A motor drive board in a closed robot joint has its power switches on the underside. This part takes about 3 W from them to the plate below.

Datum: joint axis, plate's top face.

- Board underside at 10 mm. Switches and shunts hang 1.0 and 1.2 mm down from it, within |x| ≤ 11, y = −11.4 to −33.2.
- They carry 48 V. Insulating putty fills the gap, and no force may reach the board.
- Turning parts: an encoder ring Ø30 from 0.5 to 3.5 mm high, and a collar Ø25 from 3.5 to 7.5.
- A read head, 15.4 wide and 4 high, stands from y = −15.5 to −22.5. Its lead runs out toward −y.
- A second read head, 4 high, reaches in to x = −13.7 near y = −17.
- Two M3 screws at (±7.1, −40.4) go down through the plate.
- A 5 mm hexagon spacer stands at (14.0, −38.5).
- 1,200 a year.

The heat source sits right above an encoder, so the part becomes a small bridge: a roof under the switches, with legs beside the read head and feet at the screws.

The roof runs from y = −11 to −34, 26 mm wide and narrower toward the feet, and covers the switches and shunts, except for 1.6 mm at the inner edge of the middle switch. Its top is at 8.5 mm. That leaves 0.5 mm of putty over the switches and 0.3 over the shunts, thin enough to conduct and soft enough not to push.

Underneath, the tunnels are 4.5 mm high, 0.5 above the read head and 1 above the ring, and the roof keeps 4 mm. Its inner edge is notched to stay 0.5 mm off the collar. A 6 mm channel lets the lead out and parts the end into two feet, 3.5 mm thick, under the screw heads.

I mill it from 6061 flat bar in two set-ups. Anodising adds a second insulating layer behind the putty.

CAD program (CadQuery, mm):

```python
"""Large heat spreader. Stands on the encoder plate, astride the output read head, with its roof under the half bridges."""

from math import cos, radians, sin, sqrt
import cadquery as cq

CLEAR = {2: 2.4, 2.5: 2.9, 3: 3.4, 4: 4.5, 5: 5.5, 6: 6.6, 8: 9, 10: 11}
TUBE = (18, 14)
OUTPUT_RING = 30
PILLAR, BOARD_PILLAR, PILLAR_CIRCLE = (3, 13, 10, 5), (3, 10, 8, 5), 41
RUN_GAP = 0.5
HUB_COLLAR = 4
JOURNAL = TUBE[0] - 1
SPREADER, SPREADER_FEET, SPREADER_ANGLES = (26, -11, -34), (21, -43.6, 3.5), (260, 280)  # width, from and to in y; width, end and height of its feet; their screws
HEAD_TUNNEL = (16.4, -23.5, 4.5)
LEAD_TUNNEL = 6
GAP_PAD = 1.5
POCKET_CORNER = 2.2


def polar(radius, angle):
    return radius * cos(radians(angle)), radius * sin(radians(angle))


def spreader_screws():
    return [polar(PILLAR_CIRCLE, angle) for angle in SPREADER_ANGLES]


def rounded(outline, height):
    """A plate from corners (x, y, radius)."""
    plate = cq.Workplane("XY").polyline([(x, y) for x, y, _ in outline]).close().extrude(height)
    for x, y, r in outline:
        if r:
            plate = plate.edges(cq.selectors.NearestToPointSelector((x, y, height / 2))).fillet(r)
    return plate


SPREADER_HEIGHT = BOARD_PILLAR[1] - GAP_PAD
SPREADER_HUB, SPREADER_RING = JOURNAL / 2 + HUB_COLLAR + RUN_GAP, OUTPUT_RING / 2 + RUN_GAP  # clear of what turns with the output


def spreader_outline():
    """Seen from the board: x, y and corner radius. Its inner edge is notched round the encoder's hub."""
    (width, start, end), (feet, toe, _) = SPREADER, SPREADER_FEET
    half = [(feet / 2, toe, 1), (feet / 2, end, 3.5), (width / 2, end + 4, 2), (width / 2, start, 1), (7.5, start, 1), (2.5, -SPREADER_HUB, 5)]
    return half + [(-x, y, r) for x, y, r in reversed(half)]


def spreader_tunnels():
    """Width, from and to in y: over encoder ring, read head and the head's lead."""
    ring = -sqrt(SPREADER_RING ** 2 - (HEAD_TUNNEL[0] / 2) ** 2)
    return [(SPREADER[0] + 8, ring + 8, ring), (HEAD_TUNNEL[0], ring + 4, HEAD_TUNNEL[1]), (LEAD_TUNNEL, HEAD_TUNNEL[1] + 4, SPREADER_FEET[1] - 4)]


part = rounded(spreader_outline(), SPREADER_HEIGHT)
for width, start, end in spreader_tunnels():
    tunnel = (
        cq.Workplane("XY")
        .center(0, (start + end) / 2)
        .rect(width, start - end)
        .extrude(HEAD_TUNNEL[2])
        .edges("|Z")
        .fillet(POCKET_CORNER)
    )
    part = part.cut(tunnel)

above_feet = (
    cq.Workplane("XY", origin=(0, SPREADER[2] - 10, SPREADER_FEET[2]))
    .rect(SPREADER[0], 20)
    .extrude(SPREADER_HEIGHT)
)
screws = (
    cq.Workplane("XY")
    .pushPoints(spreader_screws())
    .circle(CLEAR[PILLAR[0]] / 2)
    .extrude(SPREADER_HEIGHT)
)

result = part.cut(above_feet).cut(screws)
```
